A lift motor on an aircraft is cooled by a fan wheel on its shaft, whose air has to be led down between the housing's fins. Heights are from the housing's lower end, on the motor's axis. The fins reach radius 125 and end at height 140. The wheel has a radius of 100 and turns between heights 166 and 201, with its blades cut back to radius 86 at the top. Air comes in from above, where a turning skirt hangs down to 207. Mounting ears stick out up to height 80. M4 threads wait at height 100, at 36°, 180° and 324°. Two 8 mm cables, which carry 650 V, leave at height 131, 4.9° each side of 0°. There is rain and vibration. 480 are needed yearly.

The wheel throws its air outward, and the fins need it downward, so the part is a bell that turns the flow. It is round and thin, which suits spinning: one mandrel, and no press tool for 480 pieces. The metal is 0.61 mm 5052. It is spun from annealed sheet, as H32 has too little stretch left for so deep a bell, and the spinning hardens it again.

The skirt has an inner radius of 125.35 mm. It goes over the fins with 0.35 mm to spare and closes their channels from outside. It ends at height 84, just above the mounting ears. Spinning holds such a diameter to about 0.5 mm either way, so the bore is 250.7 mm, give or take 0.5 mm: the smallest still has 0.1 mm all round, and the largest 0.6 mm. If the mandrel itself left only 0.1 mm, a small one would come out at 249.7 mm and wouldn't go over the 250 mm of the fins.

From height 170 a cone leads in to the top at 205, 4 mm above the blades. The 160 mm mouth is smaller than the wheel, so the air can't simply escape upward. The top stays below the turning skirt.

Three 4.5 mm holes take the screws. Two 12 mm holes hold rubber grommets with an 8 mm bore, which are pushed in before the cables are drawn through. Bare holes wouldn't do: even at 14 mm, with 3 mm of room all round, vibration can bring the cables against the 0.61 mm edge, which would cut into their insulation.

The part in FreeCAD (millimetres):

```python
"""Motor cowl."""

import math

import FreeCAD as App
import Part
from FreeCAD import Vector

FAIRING_T = 0.61
COWL_GAP = 0.35  # round the fins; spinning holds the bore to 0.5 either way, so the smallest still has 0.1
SCREWS = {3: (3.4, 5.5, 2.5, 5.5, 4), 4: (4.5, 7, 3, 7, 5), 5: (5.5, 8.5, 4, 8, 6), 6: (6.6, 10, 5, 10, 7), 8: (8.4, 13, 6, 13, 9.2),
          10: (10.5, 16, 8, 16, 11.4), 12: (12.5, 18, 10, 18, 14.4), 16: (16.5, 24, 14, 24, 19.6)}
CLEAR = {d: row[0] for d, row in SCREWS.items()}
# Rubber grommets by their cable: the hole is that much wider, and the flange again; thickness of the flange, length of the neck
GROMMET = (4, 3, 1.5)
CORE_R = 99
FIN_R = 125
LEAD_Z = 131
LEAD_Y = 8.5
COWL_Z, COWL_MOUTH, COWL_ANGLES, COWL_SCREW_Z = (84, 170, 205), (160, 184), (36, 180, 324), 100  # rim, shoulder, top; inlet and top diameters
RIGHT = 1
LEFT = -1


def sind(angle):
    return math.sin(math.radians(angle))


def cosd(angle):
    return math.cos(math.radians(angle))


def tand(angle):
    return math.tan(math.radians(angle))


def polar(r, angle):
    return r * cosd(angle), r * sind(angle)


def bore(at, along, d, depth=20):
    """A drilled hole, centred on a point of a thin wall."""
    return Part.makeCylinder(d / 2, depth, Vector(*at) - Vector(*along) * (depth / 2), Vector(*along))


def lathe_part(profile):
    """Revolves (r, z) corners about z."""
    points = [Vector(r, 0, z) for r, z in profile]
    face = Part.Face(Part.makePolygon(points + points[:1]))
    return face.revolve(Vector(0, 0, 0), Vector(0, 0, 1), 360)


LEAD_HOLE, LEAD_ANGLES = 8 + GROMMET[0], [side * math.degrees(math.asin(LEAD_Y / CORE_R)) for side in (RIGHT, LEFT)]
COWL_HOLES = [(angle, LEAD_Z, LEAD_HOLE) for angle in LEAD_ANGLES] + [(angle, COWL_SCREW_Z, CLEAR[4]) for angle in COWL_ANGLES]


def cowl_line(out=0):
    """The cowl from its inlet to its rim, that far outside the mandrel: (r, z)."""
    (low, shoulder, top), (mouth, crown), r = COWL_Z, COWL_MOUTH, FIN_R + COWL_GAP
    slope = math.degrees(math.atan2(top - shoulder, r - crown / 2))
    return [(mouth / 2, top + out), (crown / 2 + out * tand(slope / 2), top + out), (r + out, shoulder + out * tand(45 - slope / 2)), (r + out, low)]


def make_motor_cowl():
    """It turns the cooling wheel's air down between the fins."""
    cowl = lathe_part(cowl_line() + cowl_line(FAIRING_T)[::-1])
    holes = [bore((*polar(FIN_R, angle), z), (*polar(1, angle), 0), d) for angle, z, d in COWL_HOLES]
    return cowl.cut(holes)


result = make_motor_cowl()
Part.show(result)
```
